An electronics box on a rover needs a stiff frame at each end, two a year, to join its skin to four lengthwise rails.

Measure from the middle of the frame, x across and z up, in mm. The side panels' inner faces are 149 apart; floor and lid are 85 apart. The rails are 10 x 10, with an M3 thread in each end, centred at x ±69.5, z ±37.5. The end panel has screw holes at those four points and at x 0, z ±37.5. Side panels have M3 clearance holes at z ±26, floor and lid at x ±35, all 4 mm inward from the end panel.

Switches and wiring need an opening of at least 110 x 60 in the middle. The box must bear a 100 N push on its end.

A ring that fills the 149 x 85 mm space gives all the panels something to screw to. It is laser-cut from 6061-T6 plate, then drilled in a jig.

The plate is 8 mm thick, because the panels' M3 threads enter its edge: at mid-thickness each leaves 2.5 mm of metal on either side. The bars are 10 mm wide, matching the rails behind them. That leaves an opening of 129 x 65 with 4 mm corners, more than the wiring asks.

The four corner holes are 3.4 mm clearance, so one long screw clamps end panel, frame and rail together. The two middle holes are tapped M3, since no rail lies behind them. The hole pattern is symmetrical, so the same piece serves at both ends.

CAD program (FreeCAD, mm):

```python
"""End frame, lying flat: x is across, y is the brief's z, and z runs through the plate from one face."""

import FreeCAD as App
import Part
from FreeCAD import Vector

CLEAR = {1.6: 1.8, 2: 2.4, 2.5: 2.9, 3: 3.4, 4: 4.5, 5: 5.5}  # ISO 273 clearance holes
BODY_W = 152
BODY_H = 90
SIDE_T = 1.5
LID_T = 2
FLOOR_T, BAR, FRAME_T, FRAME_CORNER = 3, 10, 8, 4
FRAME_W, FRAME_H = BODY_W - 2 * SIDE_T, BODY_H - FLOOR_T - LID_T
RAIL_X = (FRAME_W - BAR) / 2
RAIL_Z = (FRAME_H - BAR) / 2
FRAME_SIDE_HOLE = 26
FRAME_TOP_HOLE = 35
END_HOLES = [(x, z) for x in (-RAIL_X, 0, RAIL_X) for z in (-RAIL_Z, RAIL_Z)]
OVER = 1  # cutters run past the faces they open


def frame_blank():
    outer = Part.makeBox(FRAME_W, FRAME_H, FRAME_T, Vector(-FRAME_W / 2, -FRAME_H / 2, 0))
    w, h = FRAME_W - 2 * BAR, FRAME_H - 2 * BAR
    opening = Part.makeBox(w, h, FRAME_T + 2 * OVER, Vector(-w / 2, -h / 2, -OVER))
    corners = [e for e in opening.Edges if e.BoundBox.ZLength > FRAME_T]
    return outer.cut(opening.makeFillet(FRAME_CORNER, corners))


FRAME_EDGE_HOLES = [((s * FRAME_W / 2, t * FRAME_SIDE_HOLE, FRAME_T / 2), (s, 0, 0)) for s in (-1, 1) for t in (-1, 1)] + [((s * FRAME_TOP_HOLE, t * FRAME_H / 2, FRAME_T / 2), (0, t, 0)) for s in (-1, 1) for t in (-1, 1)]

holes = []
for x, z in END_HOLES:
    radius = CLEAR[3] / 2 if x else 3 / 2  # M3 in the middle
    holes.append(Part.makeCylinder(radius, FRAME_T + 2 * OVER, Vector(x, z, -OVER)))
for point, way in FRAME_EDGE_HOLES:
    out = Vector(*way)
    holes.append(Part.makeCylinder(3 / 2, BAR + 2 * OVER, Vector(*point) + out * OVER, out * -1))  # M3

frame = frame_blank().cut(holes)

result = frame
Part.show(result)
```
